Halfway along the ground run of a rubber track, a support wheel keeps the belt pressed down. Its axle lies 64 mm above the belt's inner face. When the machine crosses a stone, this wheel can carry a whole side, 1.9 kN, and 1.5 kN sideways in a turn.

It runs between two rows of guide lugs 28 mm apart, over pockets 10 mm wide in the belt's middle. Two 6204 bearings, 20 x 47 x 14, carry it, their inner rings held 13.8 mm apart by a spacer. Collars on the axle have shoulders 53.8 mm apart, which the wheel must not touch.

Yearly need is 200. It works in mud at about 110 rpm. Keep machining to the faces that need it.

Only the rim, the hub's ends and the bearing seat need accuracy, so the rest stays as cast. The material is ductile iron, sand-cast and zinc plated.

The wheel is 128 mm across with a 22 mm rim, which leaves 3 mm to each row of lugs and 5 mm of tread on each side of the pockets. Between hub and rim the web is recessed to 12 mm. The recess opens at 10 degrees and the hub tapers at 2, so the pattern draws and neither face needs turning. Inner corners are filleted to 3 mm.

The hub is 52 wide, clear of both shoulders by 0.9 mm. Its seat of 46.99 mm grips the outer rings between a lip and a circlip groove. In a turn a bearing sees 1,500 x 64 / 27.8 = 3.5 kN, plus 0.95 radial, against a static rating of 6.5.

The part in CadQuery (millimetres):

```python
"""Roller."""

from math import radians, tan
import cadquery as cq

ROLLER_D = 128
RIM_W = 22
RIM_EDGE = 1
ROLLER_RIM_T, ROLLER_WEB_T = 8, 12
HUB_D = 60
HUB_W = 52
HUB_LIP_D = 41
WHEEL_BEARING = (20, 47, 14)  # 6204: bore, outside, width
WHEEL_SEAT_D = 46.99
WHEEL_CLIP = (49.5, 1.85)  # groove for DIN 472 47
SPACER_L = 13.8
DRAFT, CAST_FILLET = 2, 3


WHEEL_SEAT = SPACER_L / 2 + WHEEL_BEARING[2]


def roller_face(stock=0):
    """One face of the roller, from the hub to the rim, with a web that is left as cast."""
    inside, lean = ROLLER_D / 2 - ROLLER_RIM_T, tan(radians(5 * DRAFT))
    return [
        (HUB_D / 2, ROLLER_WEB_T / 2),
        (inside - (RIM_W - ROLLER_WEB_T) / 2 * lean, ROLLER_WEB_T / 2),
        (inside + stock * lean, RIM_W / 2 + stock),
    ]


def cast_hub(stock=0):
    """End of a hub whose outside has draft."""
    return [(HUB_D / 2 - ((HUB_W - ROLLER_WEB_T) / 2 + stock) * tan(radians(DRAFT)), HUB_W / 2 + stock)]


d = ROLLER_D
hub = cast_hub()
face = roller_face()

seat, groove, end = WHEEL_SEAT_D / 2, WHEEL_CLIP[0] / 2, HUB_W / 2
face = [*hub, *face, (d / 2 - RIM_EDGE, RIM_W / 2), (d / 2, RIM_W / 2 - RIM_EDGE)]
disc = (
    cq.Workplane("XZ")
    .polyline([
        (HUB_LIP_D / 2, -end),
        *[(r, -z) for r, z in face],
        *face[::-1],
        (seat + 1, end),
        (seat, end - 1),
        (seat, WHEEL_SEAT + WHEEL_CLIP[1]),
        (groove, WHEEL_SEAT + WHEEL_CLIP[1]),
        (groove, WHEEL_SEAT),
        (seat, WHEEL_SEAT),
        (seat, -WHEEL_SEAT),
        (HUB_LIP_D / 2, -WHEEL_SEAT),
    ])
    .close()
    .revolve(360, (0, 0, 0), (0, 1, 0))
)

# both ends of the web, on both faces
disc = (
    disc.edges("%CIRCLE")
    .filter(lambda e: abs(e.Center().z) < ROLLER_WEB_T / 2 + 0.1)
    .fillet(CAST_FILLET)
)

result = disc
```
